Design the outboard half of the right suspension arm of a 36 kg rover; one a year. An inboard half, cut to follow your outline and glued to its edges with epoxy, closes it.

Datum: the pivot axis on the joint plane; x rearward, y up, z inboard.
- Pivot (0, 0): a 31.95 mm sleeve passes through and ends at -20. Four M5 screws on a 46 mm circle at 45 degrees arrive from inboard and reach 8 mm past the joint.
- Front axle (-350, -325): a spindle flange, 80 mm across, seats at -18, with a 31.95 mm spigot and four M5 through-screws on a 70 mm circle at 45 degrees.
- Rear pin (298, -89): 15.95 mm, its collar bearing at -20.
- Dowels of 4 mm stand 6 mm out of the inboard half at (0, -25) and (-317, -325).
- A 10 mm peg, centred at (160, -80), pushes up on the underside with 300 N.

A wheel lands with 1,000 N, 130 mm outboard of the joint. Another leg lies beyond -25 at the rear. The ground is at y = -450; keep 70 mm clear of it, and let rocks pass between the wheels.

The three joints need solid metal and true bores, while the long runs between them only need a stiff skin. One piece a year rules out a mould, so the half is milled from 6061 plate.

It is 20 mm thick, which brings the face to the sleeve's end and the pin's collar. The hollow leaves 3 mm edges and a 2 mm face, with 10 mm fillets inside and a 12 mm round outside. Solid bosses of 47, 32 and 22 mm radius stand at axle, pivot and pin.

The outline arches over the rocks, and its straight underside behind the pivot meets the peg. At the axle a recess 2 mm deep seats the flange at -18, and three blind pockets lighten the boss.

The pivot's dowel gets a round hole, the other a 4 × 6 mm slot that points at it, so a small error in their spacing does no harm. M5 threads 11 mm deep take the screws from inboard.

CAD program (CadQuery, mm):

```python
"""Right rocker outer."""

import math
import cadquery as cq

LEAD_IN = 0.5
PITCH = {3: 0.5, 4: 0.7, 5: 0.8, 6: 1.0, 8: 1.25, 10: 1.5, 12: 1.5, 16: 1.5}
CLEAR = {3: 3.4, 4: 4.5, 5: 5.5, 6: 6.6, 8: 9.0}
WHEEL_R = 125
WHEELBASE = 720
FRONT_FLANGE_D = 80
FRONT_SPIGOT_D = 32
FRONT_PCD = 70
PIVOT, LEG_PIN = (-10, 450), (288, 361)
FRONT_AXLE = (-WHEELBASE / 2, WHEEL_R)
LEG_T = 40
LEG_EDGE_R = 12
LEG_WALL, LEG_FLOOR, LEG_FILLET, SEAT_DEPTH = 3, 2, 10, 2
ROCKER_ARCS = [(*FRONT_AXLE, 47), (-272, 128, -40), (15, 301, -110), (*LEG_PIN, 26), (15, 396, 95), (-357, 213, -40)]
KNEE_BOSS, PIVOT_BOSS_R, BOSS_POCKET, BOSS_POCKET_PCD = (*LEG_PIN, 22), 32, (24, 15), 62
ROCKER_DOWELS = [(-327, 125), (-10, 425)]
DOWEL = (4, 12)
DOWEL_DEPTH, DOWEL_SLOT_L = DOWEL[1] / 2 + 2, 6
SLEEVE_D = 32
SLEEVE_PCD = 46
LEG_PIN_D = 16


def polar(radius, angle):
    return radius * math.cos(math.radians(angle)), radius * math.sin(math.radians(angle))


def ring(circle, count=4, start=45, center=(0, 0)):
    points = [polar(circle / 2, start + k * 360 / count) for k in range(count)]
    return [(center[0] + x, center[1] + y) for x, y in points]


def about(point, origin):
    return (point[0] - origin[0], point[1] - origin[1], *point[2:])


def tangent(one, other):
    """The ends of the straight run from one circle (x, y, radius) to the next."""
    (x0, y0, r0), (x1, y1, r1) = one, other
    angle = math.atan2(y1 - y0, x1 - x0) - math.acos((r0 - r1) / math.hypot(x1 - x0, y1 - y0))
    dx, dy = math.cos(angle), math.sin(angle)
    return (x0 + dx * r0, y0 + dy * r0), (x1 + dx * r1, y1 + dy * r1)


def belt(circles):
    """An outline drawn anticlockwise round circles (x, y, radius); a negative radius is a hollow."""
    runs = [tangent(*pair) for pair in zip(circles, circles[1:] + circles[:1])]
    outline = cq.Workplane("XY").moveTo(*runs[0][0])
    for (_, end), (onward, _) in zip(runs, runs[1:] + runs[:1]):
        outline = outline.lineTo(*end).tangentArcPoint(onward, relative=False)
    return outline.close()


ROCKER_BOSSES = [ROCKER_ARCS[0], (*PIVOT, PIVOT_BOSS_R), KNEE_BOSS]


def leg_hollow(arcs, bosses, origin):
    """The hollow of a leg, between its solid bosses"""
    pockets = belt([about((x, z, r - LEG_WALL - LEG_FILLET - 1), origin) for x, z, r in arcs]).extrude(-1)
    for x, z, r in bosses:
        pockets = pockets.pushPoints([about((x, z), origin)]).circle(r + LEG_FILLET + 1).cutBlind(-1)
    return (
        pockets.faces(">Z").wires().toPending()
        .offset2D(LEG_FILLET + 1, "arc")
        .extrude(-(LEG_T / 2 - LEG_FLOOR), combine=False)
        .faces("<Z").edges().fillet(LEG_FILLET)
    )


face = LEG_T / 2
axle, pin = (about(p, PIVOT) for p in (FRONT_AXLE, LEG_PIN))
wheel_dowel, pivot_dowel = (about(p, PIVOT) for p in ROCKER_DOWELS)
slot_angle = math.degrees(math.atan2(pivot_dowel[1] - wheel_dowel[1], pivot_dowel[0] - wheel_dowel[0]))

# Half a leg, open at z = 0
shell = (
    belt([about(arc, PIVOT) for arc in ROCKER_ARCS])
    .extrude(-face)
    .faces("<Z").edges().fillet(LEG_EDGE_R)
    .cut(leg_hollow(ROCKER_ARCS, ROCKER_BOSSES, PIVOT))
)

# The outer half sits on the dowels by a hole and a slot.
# The slot points at the other dowel, so that their distance may stray
shell = (
    shell.pushPoints([pivot_dowel]).circle(DOWEL[0] / 2).cutBlind(-DOWEL_DEPTH)
    .pushPoints([wheel_dowel]).slot2D(DOWEL_SLOT_L, DOWEL[0], slot_angle).cutBlind(-DOWEL_DEPTH)
)

# Seat of the front flange
seat = cq.Workplane("XY", origin=(*axle, -face)).circle((FRONT_FLANGE_D + 1) / 2).extrude(SEAT_DEPTH)
shell = shell.cut(seat)

# Sleeve, leg pin and front spigot, each with a lead-in at its outer mouth
shell = (
    shell.pushPoints([(0, 0)]).circle(SLEEVE_D / 2).cutBlind(-face)
    .pushPoints([pin]).circle(LEG_PIN_D / 2).cutBlind(-face)
    .pushPoints([axle]).circle(FRONT_SPIGOT_D / 2).cutBlind(-face)
)
bores = (SLEEVE_D / 2, LEG_PIN_D / 2, FRONT_SPIGOT_D / 2)
shell = (
    shell.edges("%CIRCLE")
    .filter(lambda e: round(e.radius(), 3) in bores and e.Center().z < -face + SEAT_DEPTH + 0.1)
    .chamfer(LEAD_IN)
)

# Screws and pockets of the front boss
shell = (
    shell.pushPoints(ring(FRONT_PCD, center=axle)).circle(CLEAR[5] / 2).cutBlind(-face)
    .pushPoints(ring(BOSS_POCKET_PCD, start=0, center=axle)[1:])
    .circle(BOSS_POCKET[0] / 2).cutBlind(-BOSS_POCKET[1])
)

# Blind metric threads for the sleeve, drilled three pitches deeper
size, depth = 5, 11
result = (
    shell.pushPoints(ring(SLEEVE_PCD)).circle(size / 2).cutBlind(-depth)
    .pushPoints(ring(SLEEVE_PCD)).circle((size - PITCH[size]) / 2).cutBlind(-(depth + 3 * PITCH[size]))
)
```
